- Catches emptied plastic chip tubes, which are pushed off the back of a loading table one at a time.
- Tubes: 500 to 530 long, 15 x 5.5 in section. It must hold a full load of 45; allow 60 g each.
- Datum: the table's top rear edge, at the line of the tubes' right ends. Lengths run to the left.
- The tubes slide over that edge 4 mm above the table's top, lying along it.
- The table's rear face is 15 high and has M4 threads 7.5 below the top, at 55, 200, 345 and 490.
- Separate flat sheets will be welded on to close both ends.
- Below, the machine's deck lies 205 under the table's top, but only from the datum to 80; further left there is nothing down to the room's floor.
- Two of the table's posts, 16 in diameter, stand under it at 100 and 438, flush with its rear face. They run from 15 to 190 below its top.
- Indoors, handled daily. 60 a year, with no tooling of its own.

Two bends give a trough with a front wall, a floor and a back wall. I cut it from 1.2 mm 304 sheet, which takes daily handling without paint. Left square, its cut edges would cut the hands that reach in every day, so I have them brushed to R0.3 in the flat, before bending; the program draws them square.

The trough is 543 mm long, so a 530 mm tube has 5 mm at its right end and 8 mm at its left. The front wall hangs on the table's four threads. Its top edge lies 2 mm below the table's top, where a passing tube cannot catch it.

The floor is 230 mm deep from front to back and lies 65 mm above the deck. Behind it a 52 mm wall holds the pile: 45 tubes have 3,700 mm² of section, a third of the 11,600 mm² below that wall's edge.

With all the tubes' weight taken at the back wall, 26.5 N x 230 mm = 6.1 N m bends the front wall. On 543 x 1.2² / 6 = 130 mm³ that is 47 MPa, and the trough's own weight adds about 15. This is at the lower bend: the wall leans on the table's two posts down to there, so the four screws are pulled with only 8 N m / 130 mm = 62 N in all.

The part in CadQuery (millimetres):

```python
"""Tube bin.

The origin lies on the table's top at the tubes' right ends, 35 in front of the rear edge; x runs to the right, y to the back, z up.
"""

import cadquery as cq

CLEARANCE = {2: 2.4, 3: 3.4, 4: 4.5, 5: 5.5, 6: 6.6, 8: 9}  # ISO 273 medium

TABLE_Y = (-130, 35)
TABLE_T = 15
BIN_X, BIN_Y, BIN_Z, BIN_BACK, BIN_T = (-538, 5), (TABLE_Y[1], 265), (-140, -2), -88, 1.2
BIN_SCREWS = [(x, -TABLE_T / 2) for x in (-490, -345, -200, -55)]

# Bent sheet: the inside radius is one thickness
# Its cut edges are brushed to R0.3 in the flat, before bending; they are drawn square
trough = (
    cq.Workplane("YZ", origin=(BIN_X[0], 0, 0))
    .polyline([
        (BIN_Y[0], BIN_Z[1]),
        (BIN_Y[0], BIN_Z[0]),
        (BIN_Y[1], BIN_Z[0]),
        (BIN_Y[1], BIN_BACK),
        (BIN_Y[1] - BIN_T, BIN_BACK),
        (BIN_Y[1] - BIN_T, BIN_Z[0] + BIN_T),
        (BIN_Y[0] + BIN_T, BIN_Z[0] + BIN_T),
        (BIN_Y[0] + BIN_T, BIN_Z[1]),
    ])
    .close()
    .extrude(BIN_X[1] - BIN_X[0])
)
trough = (
    trough.edges("|X")
    .filter(lambda e: abs(e.Center().z - BIN_Z[0] - BIN_T) < 0.01)
    .fillet(BIN_T)
)
trough = (
    trough.edges("|X")
    .filter(lambda e: abs(e.Center().z - BIN_Z[0]) < 0.01)
    .fillet(2 * BIN_T)
)

# Clearance holes for screws
holes = (
    cq.Workplane("XZ", origin=(0, BIN_Y[0] + BIN_T, 0))
    .pushPoints(BIN_SCREWS)
    .circle(CLEARANCE[4] / 2)
    .extrude(8)
)

result = trough.cut(holes)
```
